A laboratory robot's box beam carries its connectors on a sheet panel at one end. This part closes that end. Datum: the beam's end face, mid-width, at the underside.

- Beam outline 160 × 110 mm, top corners R14. M4 threads, 12 deep, at ±60 across / 6 up and ±52 / 52.
- The 1.5 mm panel lies on the end face, 150 wide, from 11 to 59 up; the upper screws clamp it too.
- Sockets and mains switch lie within 71 mm of the middle, 16 to 46 up. They must stay in reach, sheltered from drips.
- Carry the end of the beam's 1.5 mm cover, which is held by an M3 screw in each side, 90 up and 5 mm inside the end face.
- Hold a battery holder with M20 thread and a flat 9.2 mm from its axis, 22 mm right of the middle seen from outside, 78 up. It is opened with a coin.
- Hand loads only; 150 a year.

The cap needs a hollow body, a tongue that reaches into the beam and a deep opening. A mould for that would need slides, so at 150 a year I sinter it in PA12 and paint it.

Walls are 2.5 mm. The body stands out 36 mm, and a 146 × 33.5 mm well runs through it, with a 2 mm roof that keeps drips off the sockets. Four 11 mm bosses take the M4 screws. Their heads sink 30 mm, which leaves 6 mm to the beam's end face, so 16 mm screws reach 10 mm into the beam.

A shallow pocket takes the panel's thickness, so that the cap still meets the beam's end. The tongue reaches 10 mm under the cover with 0.3 mm of play. Its sides thicken to 7 mm for threaded inserts, and 0.3 mm pads there close the play under the screws.

The battery holder's hole has a flat too, so the holder can't turn with the coin.

The part in build123d (millimetres):

```python
"""Panel cap. With a roofed well that opens on the connector panel, and the backup cell's holder over it"""

from build123d import *

CLEAR = {2: 2.4, 2.5: 2.9, 3: 3.4, 4: 4.5, 5: 5.5, 6: 6.6}
SINK = {3: 6.2, 4: 7.8, 6: 11}
SADDLE_Y = 60
BEAM_W = 160
BEAM_R = 14
COVER_T = 1.5
X_H = 110
COVER_SCREW_DROP = 20
CAP_L, CAP_WALL, CAP_SEAT, CAP_TONGUE = 36, 2.5, 6, 10
X_DECK = 56
X_STRIP_T = 8
X_FLOOR_STRIP = 11
X_RAIL = 52
X_PORTS = [(side * y, z) for side in (-1, 1) for y, z in ((SADDLE_Y, 6), (X_RAIL, X_DECK - X_STRIP_T / 2))]
CELL_AT = (-22, 78)
CELL_HOLDER_D = 20
CELL_HOLDER_FLAT = 9.2
TRAY_W = 150
TRAY_T = 1.5
PANEL_H = 48
DOWN = (0, 0, -1)
NEAR = (0, -1, 0)
FAR = (0, 1, 0)
CUT, SIDES = Mode.SUBTRACT, (-1, 1)
STANDING = (Align.CENTER, Align.CENTER, Align.MIN)


def seat(point, way):
    """The place at a point whose z runs along a way."""
    return Plane(origin=point, z_dir=way).location


def block(x0, x1, y0, y1, z0, z1, mode=Mode.ADD):
    with Locations(((x0 + x1) / 2, (y0 + y1) / 2, (z0 + z1) / 2)):
        Box(abs(x1 - x0), abs(y1 - y0), abs(z1 - z0), mode=mode)


def rods(points, way, d, length, mode=Mode.ADD):
    with Locations(*[seat(p, way) for p in points]):
        Cylinder(d / 2, length, align=STANDING, mode=mode)


def holes(points, way, d, depth):
    rods(points, way, d, depth, CUT)


def counterbored(points, way, m, depth, sink):
    holes(points, way, CLEAR[m], depth)
    holes(points, way, SINK[m], sink)


def rect(x0, x1, y0, y1, r=0, mode=Mode.ADD):
    with Locations(((x0 + x1) / 2, (y0 + y1) / 2)):
        if r:
            RectangleRounded(abs(x1 - x0), abs(y1 - y0), r, mode=mode)
        else:
            Rectangle(abs(x1 - x0), abs(y1 - y0), mode=mode)


def outline(*corners, mode=Mode.ADD):
    """A closed outline through corners (x, y) or (x, y, radius)."""
    with BuildSketch(mode=Mode.PRIVATE) as sketch:
        area = sum(a[0] * b[1] - b[0] * a[1] for a, b in zip(corners, corners[1:] + corners[:1]))
        Polygon(*[c[:2] for c in (corners if area > 0 else corners[::-1])], align=None)
        for c in corners:
            if len(c) > 2 and c[2]:
                fillet(sketch.vertices().sort_by_distance((c[0], c[1], 0))[0], c[2])
    add(sketch.sketch, mode=mode)


def both_sides(*corners):
    """The corners of a right half, and their mirror image."""
    return (*corners, *[(-c[0], *c[1:]) for c in reversed(corners)])


def rounded_box(x0, x1, y0, y1, z0, z1, r, square):
    """A box with all edges rounded but those of the faces that look the ways in square."""
    with BuildPart(mode=Mode.PRIVATE) as box:
        block(x0, x1, y0, y1, z0, z1)
        sharp = [e for way in square for e in box.faces().sort_by(Axis((0, 0, 0), way))[-1].edges()]
        fillet([e for e in box.edges() if e not in sharp], r)
    return box.part


def hollow_cap():
    """Stands out toward +y from the beam's end, with a tongue that carries the cover."""
    half, inner, drop = BEAM_W / 2, BEAM_W / 2 - COVER_T - 0.3, X_H - COVER_SCREW_DROP
    with BuildPart() as cap:
        add(rounded_box(-half, half, 0, CAP_L, 0, X_H, BEAM_R, (NEAR, DOWN)))
        add(rounded_box(CAP_WALL - half, half - CAP_WALL, 0, CAP_L - CAP_WALL, CAP_WALL, X_H - CAP_WALL, BEAM_R - CAP_WALL, (NEAR, DOWN)), mode=CUT)
        with BuildSketch(Plane.XZ.offset(-4)):  # tongue
            top = X_H - COVER_T - 0.3
            outline(*both_sides((inner, drop - 5), (inner, top, BEAM_R - COVER_T - 0.3)))
            outline(*both_sides((inner - 7, drop - 5), (inner - 7, drop + 5), (inner - CAP_WALL, drop + 5), (inner - CAP_WALL, top - CAP_WALL, 9.7)), mode=CUT)
        extrude(amount=CAP_TONGUE + 4)
        for side in SIDES:  # pads with threaded inserts
            rods([(side * inner, -CAP_TONGUE / 2, drop)], (side, 0, 0), 8, 0.3)
            holes([(side * (half - COVER_T), -CAP_TONGUE / 2, drop)], (-side, 0, 0), 4, 8)
        rods([(x, 0, z) for x, z in X_PORTS], FAR, 11, CAP_L - 1)  # screw bosses
    return cap.part


def cap_screw_holes():
    counterbored([(x, CAP_L, z) for x, z in X_PORTS], NEAR, 4, CAP_L, CAP_L - CAP_SEAT)


low, high = X_FLOOR_STRIP + 1.5, X_DECK - X_STRIP_T - 2
with BuildPart() as cap:
    add(hollow_cap())
    with BuildSketch(Plane.XY.offset(high)):
        outline(*both_sides((BEAM_W / 2 - 1, 0), (BEAM_W / 2 - 1, CAP_L - 1, BEAM_R - 1)))
    extrude(amount=2)
    block(-TRAY_W / 2 - 0.5, TRAY_W / 2 + 0.5, 0, TRAY_T, X_FLOOR_STRIP - 0.3, X_FLOOR_STRIP + PANEL_H + 0.5, CUT)
    with BuildSketch(Plane.XZ.offset(-CAP_L)):
        rect(-73, 73, low, high, 3)
    extrude(amount=CAP_L, mode=CUT)
    with BuildSketch(seat((CELL_AT[0], CAP_L, CELL_AT[1]), FAR)):
        Circle(CELL_HOLDER_D / 2 + 0.2)
        rect(CELL_HOLDER_FLAT + 0.2, CELL_HOLDER_D, -CELL_HOLDER_D, CELL_HOLDER_D, mode=CUT)
    extrude(amount=-CAP_WALL, mode=CUT)
    cap_screw_holes()

result = cap.part
```
